A 6 L tank for crop spray is filled through a wide neck many times a day, often with wet gloves. Design its cap.

Measured from the neck's end face, in mm:

- The neck is 89 across. Its right-handed thread has pitch 6, two turns, from 4 to 16 below the end; the ridge is 1.7 high and 1.6 wide at the crest, with 15° flanks.
- A foam ring, 90.2 × 81 × 3, must be squeezed to 2 on the end face by hand torque of about 2 N m.
- A rubber umbrella valve lets air in as the tank empties. It needs a 3 thick wall, a 2 hole for its stem, and air holes under its 10 umbrella.
- A carrying handle stands 60 from the neck's axis.
- Spray chemicals, sun and rain.
- 3,000 a year.

PP resists the chemicals and moulds cheaply. Plain PP turns brittle in the sun, so it must be a black, UV-stabilised grade. The inside thread would need an unscrewing core, so I mould a plain bore and cut the thread on a lathe. At 3,000 a year that costs less than the mould mechanism. A cut thread needs a run-out, so a 5 mm relief lies above it.

The cap is 99 mm across, which leaves about 11 mm to the handle. It is 25 mm high, so the skirt covers the whole thread. The bore is 89.6 mm, and the groove is 2 mm wide at its tip against the 1.6 mm ridge, so dirt doesn't jam it.

Twelve scallops give grip. They are only 1.3 mm deep, because about 1.3 mm of wall is left between them and the relief.

The top is 3 mm thick at the centre, as the valve asks, with a 2 mm stem hole and two 1.5 mm air holes at 3.2 mm radius, under the umbrella. Shallow sunken fields surround it.

The model, in CadQuery:

```python
"""Tank cap. The origin is the middle of its top, z up; the neck's end face lies at z = -5, under 3 of wall and 2 of squeezed foam."""

from math import radians, tan
import cadquery as cq

CAP_D = 99
CAP_H = 25
CAP_LOBES = 12
CAP_SCALLOP, CAP_SCALLOP_R = 1.3, 20  # shallow, to leave a wall over the cut thread
NECK_D = 89
NECK_PITCH = 6
NECK_TURNS = 2
NECK_THREAD_Z = -21
CAP_TOP = 3
NECK_RIDGE = 1.7
NECK_FLANK = 15
NECK_START = 15
CAP_BORE, CAP_GROOVE_TIP, CAP_RELIEF = NECK_D + 0.6, 2, (-11, -6)
CAP_GROOVE_D, CAP_GROOVE_Z = CAP_BORE + 2 * NECK_RIDGE, NECK_THREAD_Z + 0.2 - NECK_PITCH * NECK_START / 360
VENT_STEM, VENT_HOLE, VENT_AT = 2, 1.5, 3.2


def helix(section, pitch, turns, z=0):
    """A right-handed ridge about Z from its section in (radius, height), starting on +x."""
    middle = sum(r for r, _ in section) / len(section)
    path = cq.Wire.makeHelix(pitch, pitch * turns, middle)
    return cq.Workplane("XZ").polyline(section).close().sweep(path, isFrenet=True).translate((0, 0, z))


def tooth(root, crest, width, flank):
    """A thread's section from the radius root to the radius crest, where it has that width."""
    foot = width / 2 + abs(crest - root) * tan(radians(flank))
    return [(root, -foot), (crest, -width / 2), (crest, width / 2), (root, foot)]


def lobed(inset):
    """The cap's scalloped outline, drawn in by inset."""
    scallops = CAP_D / 2 + CAP_SCALLOP_R - CAP_SCALLOP
    return (
        cq.Sketch()
        .circle(CAP_D / 2 - inset)
        .parray(scallops, 15, 360, CAP_LOBES)
        .circle(CAP_SCALLOP_R + inset, mode="s")
        .reset()
        .clean()
    )


def cap_moulding():
    skirt = (
        cq.Workplane("XY")
        .placeSketch(
            lobed(0).moved(cq.Location(cq.Vector(0, 0, -CAP_H))),
            lobed(0.4).moved(cq.Location(cq.Vector(0, 0, -2))),
        )
        .loft(ruled=True)
    )
    top = cq.Workplane("XY", origin=(0, 0, -2)).circle(CAP_D / 2 - 3).extrude(2, taper=45)
    mouth = CAP_BORE / 2 + (CAP_H - CAP_TOP) * tan(radians(0.6))
    bore = (
        cq.Workplane("XZ")
        .polyline([(0, -CAP_TOP), (CAP_BORE / 2, -CAP_TOP), (mouth, -CAP_H), (0, -CAP_H)])
        .close()
        .revolve(360, (0, 0, 0), (0, 1, 0))
    )
    # three sunken fields round the vent
    fields = (
        cq.Sketch()
        .circle(39)
        .circle(17, mode="s")
        .parray(22, 60, 360, 3)
        .rect(44, 13, mode="s")
        .reset()
        .circle(9)
        .circle(5, mode="s")
    )
    sunken = cq.Workplane("XY").placeSketch(fields).extrude(-0.8)
    vent = (
        cq.Workplane("XY")
        .circle(VENT_STEM / 2)
        .polarArray(VENT_AT, 0, 360, 2)
        .circle(VENT_HOLE / 2)
        .extrude(-CAP_H)
    )
    return skirt.union(top).cut(bore).cut(sunken).cut(vent)


groove = helix(tooth(CAP_BORE / 2 - 0.5, CAP_GROOVE_D / 2, CAP_GROOVE_TIP, NECK_FLANK), NECK_PITCH, 1, CAP_GROOVE_Z)
relief = (
    cq.Workplane("XY", origin=(0, 0, CAP_RELIEF[0]))
    .circle(CAP_GROOVE_D / 2 + 0.1)
    .extrude(CAP_RELIEF[1] - CAP_RELIEF[0])
)
cap = cap_moulding().cut(relief)  # the thread is cut and needs a relief
for n in range(-1, NECK_TURNS):
    cap = cap.cut(groove.translate((0, 0, n * NECK_PITCH)))

result = cap
```
